- End closure for the upright housing of a robot's vertical axis; one at the top and one at the bottom. It also carries the ends of the front cover.
- Housing end: a U, 100 mm wide and 64 mm deep, open to the front.
- Datum: housing centre line, back face and end face.
- M3 threads in the housing end: 47 mm each side of centre, 20 and 52 mm from the back, 9 mm deep.
- Front cover: a strip 75 mm wide and 8 mm thick lying on the housing's front plane and ending 6 mm beyond the housing's end. It is hollow underneath, 5.5 mm deep, sloping to 1 mm along both sides, and open at its ends, except for two solid lands 6 mm wide that its screws pass through. Its two M3 screws, 14 mm long, point backward, 20 mm each side of centre and 3 mm beyond the housing's end.
- The cover weighs 0.2 kg and is knocked by hands. The whole unit accelerates sideways at 5 m/s².
- Glue strings and fingers must be kept out.
- 600 a year.

The cover's screws need metal just beyond the end of the housing, and a plain plate provides it. At 6 mm thick, the thread 3 mm out lies in the middle of the edge, with 1.5 mm left on each side. At 4.5 mm the thread would reach the outer face. The screws leave 6 mm for the thread after passing the cover, and it is tapped 7.5 mm deep.

The plate is 100 x 64 mm, flush with the housing, with 2 mm corners. Four M3 screws fasten it to the side walls, so it also holds the open front of the U to width.

The bare plate does not keep glue strings out. Its front edge stops at the housing's front plane, and the cover's hollows stay open over it: 5.5 mm high, one 34 mm wide between the lands and one 11.5 mm wide outside each, whose outer 4.5 mm slope down to 1 mm. That is too low for a finger, but not for strings. So soft open-cell foam, 6 mm wide and 8 mm thick, is glued to the front edge after anodising, in one piece 34 mm long between the cover's lands and two of 11 mm against their outer sides. It leaves the threads free and fills the hollows: the cover presses it to 5.5 mm, and under the slopes to between 1 and 2 mm at the outer ends.

It is milled from 6061 and anodised to match the housing. Since the edge threads lie at half thickness and the holes are symmetrical about the centre line, the same piece fits top and bottom.

The model, in FreeCAD:

```python
"""Z cap."""

import FreeCAD as App
import Part
from FreeCAD import Vector

PITCH = {2.5: 0.45, 3: 0.5, 4: 0.7, 5: 0.8, 8: 1.25}
CLEAR = {2.5: 2.9, 3: 3.4, 4: 4.5, 5: 5.5, 8: 9}
COVER_SCREW = 20
Z_OFFSET = 12
Z_W = 100
Z_DEEP = 64
Z_WALL = 6
Z_CAP_T = 6
Z_CAP_SCREWS_W = (20, 52)
UP = Vector(0, 0, 1)
BACK = Vector(0, 1, 0)


def drill(shape, points, way, d, depth):
    return shape.cut([Part.makeCylinder(d / 2, depth, p, way) for p in points])


def tap(shape, points, way, m, depth):
    """Blind threads; the tap drill goes two pitches deeper."""
    shape = drill(shape, points, way, m, depth)
    return drill(shape, points, way, m - PITCH[m], depth + 2 * PITCH[m])


Z_CAP_SCREWS = [(Z_OFFSET + side * (Z_W - Z_WALL) / 2, w) for side in (-1, 1) for w in Z_CAP_SCREWS_W]


def make_z_cap():
    """Foam 6 wide and 8 thick, not modelled, is glued to the front edge after anodising: 34 long in the middle, and from 23 to 34 on each side."""
    cap = Part.makeBox(Z_W, Z_DEEP, Z_CAP_T, Vector(-Z_W / 2, -Z_DEEP, 0))
    cap = cap.makeFillet(2, [e for e in cap.Edges if e.BoundBox.ZLength > Z_CAP_T / 2])
    cap = drill(cap, [Vector(v - Z_OFFSET, -w, 0) for v, w in Z_CAP_SCREWS], UP, CLEAR[3], Z_CAP_T)
    cap = tap(cap, [Vector(side * COVER_SCREW, -Z_DEEP, Z_CAP_T / 2) for side in (-1, 1)], BACK, 3, 7.5)
    return cap


result = make_z_cap()
Part.show(result)
```
